Sixty a year are needed of the rotating housing that lets a rover's wheel run on its fixed axle tube and keeps sand out of the bearings. Measured outboard from the inner bearing's inboard face, two 35 x 47 x 7 mm bearings sit at 0 and 25 mm with a loose spacer between their outer rings, a 38 x 50 x 7 mm lip seal fills -9.5 to -2.5 mm, the heads of fixed screws end at -15 mm, and the drive bell that carries the wheel meets this part at 33 mm with a 46.96 mm spigot 1 mm long, chamfered 0.3 mm at its end, and three M3 clearance holes at 26.8 mm radius. The wheel passes on 170 N upward at 23 mm and 100 N sideways at 81 mm radius; the drive torque does not pass through here.

Bearings, seal and bell must share one axis, so the shell is a ring turned from aluminium 6061-T6, 43 mm long.

One bore of 46.99 mm takes both bearings with a light press. It also takes the bell's spigot at its mouth, so that the wheel centres on the same surface as the bearings. The mouth's chamfer is therefore 0.2 mm at most, which with the spigot's 0.3 mm leaves 0.5 mm of the spigot's 1 mm in the bore. The 0.5 mm chamfer of the shell's other edges would leave only 0.2 mm, and slightly heavy chamfers use that up. So small a chamfer clears a radius of 0.2 mm at most in the corner at the spigot's root, and the bell's designer is asked to keep to that. A web with a 44 mm hole stops the inner bearing, and behind it a 50 mm seat takes the lip seal. The inboard end lies 5 mm clear of the fixed screw heads.

The outside follows from the threads. Three M3 holes at 26.8 mm radius leave 1.8 mm to the bore and 1.7 mm to an outside of 60 mm. The sideways load makes 8 N m at that joint, or roughly 200 N on a screw, which the 7.5 mm deep threads hold easily.

The part in build123d (millimetres):

```python
"""Hub shell. +z points outboard, and the inner bearing's inboard face lies at z = 42."""

import math
from build123d import *

LEAD_IN = 0.5  # chamfer on seats, spigots and shaft ends
MOUTH_LEAD_IN = 0.2  # at most: the bell's spigot reaches only 1 into the bore
PRESS = 0.01
PITCH = {1.6: 0.35, 2: 0.4, 2.5: 0.45, 3: 0.5, 4: 0.7, 5: 0.8, 6: 1}
HUB_BEARING = (35, 47, 7)  # 6807
HUB_SEAL = (38, 50, 7)  # DIN 3760
HUB_BEARINGS_AT, SEAL_AT = (42, 67), 32.5
SHELL_D, SHELL_FROM, SHELL_TO, SHELL_SCREW_R = 60, 32, 75, 26.8


def polar(r, angle, centre=(0, 0)):
    return (centre[0] + r * math.cos(math.radians(angle)), centre[1] + r * math.sin(math.radians(angle)))


def heading(a, b):
    return math.degrees(math.atan2(b[1] - a[1], b[0] - a[0]))


def toward(a, b, distance, aside=0):
    """The point that lies so far from a on the way to b, and so far to the left of that way."""
    return polar(aside, heading(a, b) + 90, polar(distance, heading(a, b), a))


THIRDS = range(0, 360, 120)


def section(*corners):
    """Half the section of a round piece, from corners (diameter, z) or (diameter, z, chamfer)."""
    points = [(c[0] / 2, c[1]) for c in corners]
    outline = []
    for k, (corner, point) in enumerate(zip(corners, points)):
        if len(corner) == 2:
            outline.append(point)
        else:
            outline += [toward(point, points[k - 1], corner[2]), toward(point, points[(k + 1) % len(points)], corner[2])]
    with BuildSketch(Plane.XZ) as half:
        Polygon(*outline, align=None)
    return half.sketch


def tap_hole(d, depth):
    """At each location, a blind thread, with its core hole two pitches deeper."""
    core, bottom = d - PITCH[d], -depth - 2 * PITCH[d]
    revolve_at(section((0, 0), (d, 0), (d, -depth), (core, -depth), (core, bottom), (0, bottom - 0.3 * core)))


def revolve_at(half):
    add(Solid.revolve(half.face(), 360, Axis.Z), mode=Mode.SUBTRACT)


def from_above(points, z):
    return Locations(*[Pos(x, y, z) for x, y in points])


SHELL_SCREWS = [polar(SHELL_SCREW_R, a + 30) for a in THIRDS]

seal_end, bore, web = SEAL_AT + HUB_SEAL[2], HUB_BEARING[1] - PRESS, HUB_BEARING[1] - 3
with BuildPart() as shell:
    revolve(section((HUB_SEAL[1], SHELL_FROM, LEAD_IN), (SHELL_D, SHELL_FROM, LEAD_IN), (SHELL_D, SHELL_TO, LEAD_IN), (bore, SHELL_TO, MOUTH_LEAD_IN),
                    (bore, HUB_BEARINGS_AT[0]), (web, HUB_BEARINGS_AT[0]), (web, seal_end), (HUB_SEAL[1], seal_end)))
    with from_above(SHELL_SCREWS, SHELL_TO):
        tap_hole(3, 7.5)

result = shell.part
```
